- Closes one end of a worm's housing, and sets the position and preload of its angular contact bearing.
- Datum: the housing's end face. It has an M28 × 1 thread 5.5 mm deep, then a 27 mm bore down to the bearing at 7 mm.
- Bearing: 26 mm outside. Its outer ring begins at 20.9 mm diameter; the inner ring, up to 15.1 mm, turns.
- The worm's 10 mm journal stands 0.5 mm out of the bearing, and an 8 mm tail runs on through the opening.
- A belt pulley starts 3 mm outside the end face.
- Thrust up to 1,200 N, plus preload.
- Must be adjustable by hand and then stay put.
- Grease inside, sealed body outside. 800 a year.

The cup may push only on the outer ring, so its nose is a narrow ring from 21 to 25 mm diameter. A 2 mm deep recess keeps the rest off the turning inner ring. At 1,200 N the nose bears at 1,200 / 144 = 8 MPa.

Overall length is 7 mm, the same as the bearing's depth, so the cup finishes flush and leaves the pulley its 3 mm. That rules out a hexagon head. Two 2.5 mm holes on a 20 mm circle take a pin spanner instead, and threadlocker holds the setting.

The 12 mm opening clears journal and tail. The nose is 25.6 mm outside, free in the 27 mm bore, and leaves 4.5 mm of thread.

All of it is round apart from the two pin holes, so at 800 a year it is turned from 303 bar, which cuts freely, and parted off.

CAD program (build123d, mm):

```python
"""Preload cup. Bears on the outer ring only; turned by a pin spanner.

z = 0 is the nose's face on the bearing, 7 mm inside the housing's end face; Z points out of the housing.
"""

from math import cos, radians, sin, tan
from build123d import *

WORM_BEARING = (10, 26, 8, 15.1)
WORM_SHOULDER_Y = 30
BLOCK_L = 90
CUP_THREAD = 28
CUP_THREAD_L = 5.5
CUP_PIN_HOLES = 20
CUP_PIN_D = 2.5
DOWN = (Align.CENTER, Align.CENTER, Align.MAX)
Z = Vector(0, 0, 1)


def ring(pcd, count, start=0):
    """Points spaced evenly round a circle."""
    return [(pcd / 2 * cos(radians(start + k * 360 / count)), pcd / 2 * sin(radians(start + k * 360 / count))) for k in range(count)]


def level(points, z):
    return [(x, y, z) for x, y in points]


def facing(points, way):
    """A place at each point, with its Z along way."""
    return [Plane(origin=p, z_dir=way).location for p in points]


def holes(points, way, d, depth, point=False):
    """Holes into a face that looks along way; point: they end in the drill's cone."""
    with Locations(*facing(points, way)):
        Cylinder(d / 2, depth, align=DOWN, mode=Mode.SUBTRACT)
        if point:
            with Locations((0, 0, -depth)):
                Cone(0, d / 2, d / 2 * tan(radians(31)), align=DOWN, mode=Mode.SUBTRACT)


def corners(profile):
    """(radius, z) round a turned profile of (diameter, z) or (diameter, z, chamfer)."""
    points, out = [Vector(p[0] / 2, p[1]) for p in profile], []
    for k, (p, given) in enumerate(zip(points, profile)):
        ends = [p + (q - p).normalized() * given[2] for q in (points[k - 1], points[(k + 1) % len(points)])] if len(given) > 2 else [p]
        out += [(e.X, e.Y) for e in ends]
    return out


def half_section(profile):
    with BuildSketch(Plane.XZ) as section:
        Polygon(*corners(profile), align=None)
    return section.sketch


CUP_L = BLOCK_L / 2 - WORM_SHOULDER_Y - WORM_BEARING[2]
CUP_NOSE = CUP_L - CUP_THREAD_L + 1
CUP = [(WORM_BEARING[1] - 5, 0), (WORM_BEARING[1] - 0.4, 0, 0.3), (WORM_BEARING[1] - 0.4, CUP_NOSE), (CUP_THREAD, CUP_NOSE, 0.6), (CUP_THREAD, CUP_L, 0.6),
       (WORM_BEARING[0] + 2, CUP_L, 0.3), (WORM_BEARING[0] + 2, 2), (WORM_BEARING[1] - 5, 2)]

with BuildPart() as cup:
    revolve(half_section(CUP), Axis.Z)
    holes(level(ring(CUP_PIN_HOLES, 2), CUP_L), Z, CUP_PIN_D, 3, point=True)

result = cup.part
```
